For an oil change, the soiled oil of a tap changer's switching compartment is drawn out through its head. This part brings it up from the floor.

- The head is earthed, and the floor is live: 140 kV AC and 350 kV impulse in the tests.
- Upper end: a socket of 16.1 mm bore and 14 mm depth, open downward. Its mouth is 971 mm above the floor, and a 12 mm passage leads on from it. The pipe is glued in.
- Lower end: a spring clip of 16.1 mm bore on the wall, 48 to 58 mm above the floor, with a mouth of 15.4 mm.
- Position: upright, 198 mm from the compartment's axis. The room there runs from 182 to 208 mm, and the switch is lifted out past it. Toward the wall the floor rises: at 206 mm it is 5 mm higher.
- As little oil as possible may stay behind.
- Oil of up to 105 °C; 300 a year.

A metal pipe would join the live floor's region to the earthed head, so this one is glass-epoxy. It is cut from wound tube that is ground outside to between 15.9 and 16 mm, as tube straight from winding can vary by more than the socket's 0.1 mm of play. It needs no other work.

The socket and the clip ask for 16 mm outside. A 2 mm wall leaves a 12 mm bore, the same as the passage above, so the oil meets no step there. The wall is also stiff enough to spread the clip, whose mouth is 0.6 mm narrower than the pipe.

The length is 977 mm. With 14 mm of it in the socket, 963 mm hangs free and the foot ends 8 mm above the floor. The glue in the socket carries the pipe, and keeps air out once the oil has sunk below it. The oil can enter all round: π x 12 x 8 = 302 mm² under the bore's edge, against 113 mm² in the bore itself. The foot can hardly go lower, as the floor's rise leaves 3 mm under the pipe's outer edge. About 1 litre of oil stays behind: π x 208² x 8 mm³, less the room that the floor's bosses take. The pipe stands between 190 and 206 mm from the axis, which leaves 8 mm to the switch as it is lifted.

The part in build123d (millimetres):

```python
"""Suction pipe, upright on its own axis. z = 0 is its foot, 8 mm above the compartment's floor.

HEAD_Z and SUCTION_Z are heights over the tap changer's base, where the floor lies at 1042.
"""

from functools import cache
from build123d import *

HEAD_Z = 2037
SUCTION_D = 16
SUCTION_Z = 1050
ADD = Mode.ADD


def spin(angle):
    return Rot(0, 0, angle)


def outline(points, plane=Plane.XY):
    """A closed sketch; a third number rounds that corner."""
    with BuildSketch(plane) as sketch:
        Polygon(*[p[:2] for p in points], align=None)
        for x, y, radius in (p for p in points if len(p) == 3):
            fillet(sketch.vertices().sort_by_distance((x, y, 0))[0], radius)
    return sketch.sketch


def turned(points, at=Pos(), arc=(0, 360), mode=ADD):
    """An outline (r, z) revolved."""
    revolve(at * spin(arc[0]) * outline(points, Plane.XZ), Axis.Z.located(at), arc[1] - arc[0], mode=mode)


def hoop(r0, r1, z0, z1, at=Pos(), arc=(0, 360), mode=ADD):
    turned([(r0, z0), (r1, z0), (r1, z1), (r0, z1)], at, arc, mode)


@cache
def make_suction_pipe():
    with BuildPart() as pipe:
        hoop(SUCTION_D / 2 - 2, SUCTION_D / 2, 0, HEAD_Z - 10 - SUCTION_Z)
    return pipe.part


result = make_suction_pipe()
```
